- Left rear corner of a sweeper's engine hood.
- Datum: deck top on the centreline, where the grille's plane starts; the plane leans 5 degrees forward. "Forward" is measured from there.
- Deck screws M8: 498 left, 100 and 330 forward.
- The hood's side overlaps outside from 702 up; M8 screws at height 720, 95 and 504 forward.
- Grille screws M8: 455 left, 80 and 640 up its plane.
- A hatch closes on the outer face, 535 left. Its rear edge runs from 409 forward at height 15 to 485 at 698.
- The hatch's latch bolt, at height 322, reaches 515 forward, just inside 532 left.
- Work lamp, M10 stud: 105 forward, height 624.
- A radiator mount stands inboard of 473 left.
- Hood and grille screws are driven from outside only. Heat, vibration, spray.
- 150 a year.

Three faces meet here, so one folded sheet replaces a welded corner. I use 3 mm S235, laser-cut, folded and painted.

The side wall reaches about 30 mm or more behind the hatch's edge, so the hatch closes against it. A tongue 80 mm high runs further forward and catches the latch bolt by 7 mm.

The rear leaf folds inward to 425 left and takes the grille screws. The foot folds inward to 476 left, which clears the radiator mount by 3 mm and has two 9 mm holes.

Nobody can hold a nut behind the closed corner. The hood and grille points therefore have 11 mm holes for M8 rivet nuts. One more 11 mm hole takes the lamp's stud, whose nut goes on before the grille.

The model, in CadQuery:

```python
"""Left panel. The origin is on the deck top's centreline, 1695 mm forward of the brief's datum; x runs rearward, y to the right and z up."""

from math import cos, radians, sin, sqrt
import cadquery as cq

BEND = 1.5  # inside radius of the folds, in thicknesses
RIVET_NUT = {6: (9, 14), 8: (11, 16)}  # hole and length; they give threads to sheet and tube walls
M8_SEAT = RIVET_NUT[8][0]
DECK_L = 3080
HOOD_X = 1385
HOOD_Y = 535
BACK_LEAN = 5
PANEL_T = 3
FOOT_Y = 498
PANEL_FOOT_X = (1365, 1595)
SIDE_BOLT_X = (538, 1191, 1600)
SIDE_BOLT_Z = 720
GRILLE_BOLTS = [(-455, w) for w in (80, 640)]
LATCH = (1105, 322)
SIDE_LAMP = (1590, 624)


def sind(angle):
    return sin(radians(angle))


def cosd(angle):
    return cos(radians(angle))


BACK = cq.Plane(
    origin=(DECK_L - HOOD_X, 0, 0),
    xDir=(cosd(BACK_LEAN), 0, sind(BACK_LEAN)),
    normal=(-sind(BACK_LEAN), 0, cosd(BACK_LEAN)),
)
set_back = (BEND + 1) * PANEL_T


def flange(plane, start, length, edge_y):
    """A fold and its leaf, drawn in section; the leaf's outer face is at x = 0 and it ends at edge_y."""
    inner, outer = BEND * PANEL_T, set_back
    cx, cy = -set_back, set_back - HOOD_Y
    k = sqrt(0.5)
    return (
        cq.Workplane(plane)
        .workplane(offset=start)
        .moveTo(cx, cy - outer)
        .threePointArc((cx + outer * k, cy - outer * k), (cx + outer, cy))
        .lineTo(0, edge_y)
        .lineTo(-PANEL_T, edge_y)
        .lineTo(cx + inner, cy)
        .threePointArc((cx + inner * k, cy - inner * k), (cx, cy - inner))
        .close()
        .extrude(length)
    )


low, high = [
    BACK.toWorldCoords((-set_back, 0, w))
    for w in ((set_back + set_back * sind(BACK_LEAN)) / cosd(BACK_LEAN), 740)
]
wall = cq.Workplane("XZ", origin=(0, PANEL_T - HOOD_Y, 0))
panel = (
    wall.polyline([(1255, low.z), (low.x, low.z), (high.x, high.z), (1170, high.z)])
    .close()
    .pushPoints([(x, SIDE_BOLT_Z) for x in SIDE_BOLT_X[1:]] + [SIDE_LAMP])
    .circle(M8_SEAT / 2)
    .extrude(PANEL_T)
)

# the latch's striker
striker_x0, striker_x1 = LATCH[0] + 68, 1255
striker = (
    wall.center((striker_x0 + striker_x1) / 2, LATCH[1])
    .rect(striker_x1 - striker_x0, 80)
    .extrude(PANEL_T)
    .edges("|Y")
    .fillet(5)
)

back_flange = flange(BACK, 20, 720, -425)
foot_plane = cq.Plane(origin=(0, 0, 0), xDir=(0, 0, -1), normal=(1, 0, 0))
foot = flange(foot_plane, 1300, 360, 22 - FOOT_Y)

foot_holes = (
    cq.Workplane("XY", origin=(0, 0, -1))
    .pushPoints([(x, -FOOT_Y) for x in PANEL_FOOT_X])
    .circle(9 / 2)
    .extrude(PANEL_T + 2)
)
grille_holes = (
    cq.Workplane(cq.Plane(origin=BACK.origin, xDir=(0, 1, 0), normal=BACK.xDir))
    .pushPoints(GRILLE_BOLTS)
    .circle(M8_SEAT / 2)
    .extrude(-PANEL_T)
)

result = (
    panel.union(striker)
    .union(back_flange)
    .union(foot)
    .cut(foot_holes)
    .cut(grille_holes)
)
```
